Enamelled copper coils lie in the slots of an earthed steel stator. This part keeps the wire off the steel, both while the coils go in and for 10,000 hours of running.

Each slot is 60 mm long. Measured from the motor's axis, it begins at a radius of 28.5 mm, where it is 4.1 mm wide, widens to 6.3 mm at 37 mm, and ends in a round bottom at 40.6 mm. The wire enters through a 2 mm mouth on the inside. A folded wedge then closes the slot under the mouth, with legs reaching out to 33 mm. The first coils turn sideways 3 mm beyond each end of the core, the others further out.

The voltage to the core is at most 115 + 181 = 296 V. Windings are class F, 155 °C, and are varnished. There are 24 slots per motor, so 144,000 pieces a year.

The slot must be insulated on three sides and stay open for the wire, so the liner is a channel that follows the sides and the round bottom. It is cut from flat film with a steel-rule die and folded hot, which is cheap at 144,000 a year.

I use polyester film, in a class F laminate, 0.25 mm thick. At 296 V that is 1.2 kV per mm, far below what the film withstands. It takes only 0.5 mm from the slot's width, which leaves the room for copper.

The channel is 66 mm long and stands 3 mm out of the core at each end. The sharp edge of the end lamination is then covered up to the point where the first coils turn.

The legs run the full depth, up to the slot's inner end. The wedge's legs lie inside them for nearly 3 mm, so no straight gap leads from wire to steel. The coils and varnish hold the liner in place.

CAD program (build123d, mm):

```python
"""Slot liner."""

from math import cos, radians, sin, tan
from build123d import *

STACK = 60
SLOTS = 24
SLOT_IN = 28.5
SLOT_ROUND = 37
TOOTH = 3.4
LINER = 0.25
CUFF = 3


def slope(angle):
    return tan(radians(angle))


def slot_half(x, inset=0):
    return x * slope(180 / SLOTS) - (TOOTH / 2 + inset) / cos(radians(180 / SLOTS))


def slot(inset=0, start=SLOT_IN, end=SLOT_ROUND):
    """A stator slot on +x, between parallel-sided teeth: square at start, round beyond end."""
    end += inset * sin(radians(180 / SLOTS))
    with BuildSketch() as outline:
        with BuildLine():
            sides = Polyline([(x, side * slot_half(x, inset)) for x, side in ((end, 1), (start, 1), (start, -1), (end, -1))])
            TangentArc(sides @ 1, sides @ 0, tangent=sides % 1)
        make_face()
    return outline.sketch


with BuildPart() as liner:
    with BuildSketch():
        add(slot())
        add(slot(LINER), mode=Mode.SUBTRACT)
    extrude(amount=STACK / 2 + CUFF, both=True)

result = liner.part
```
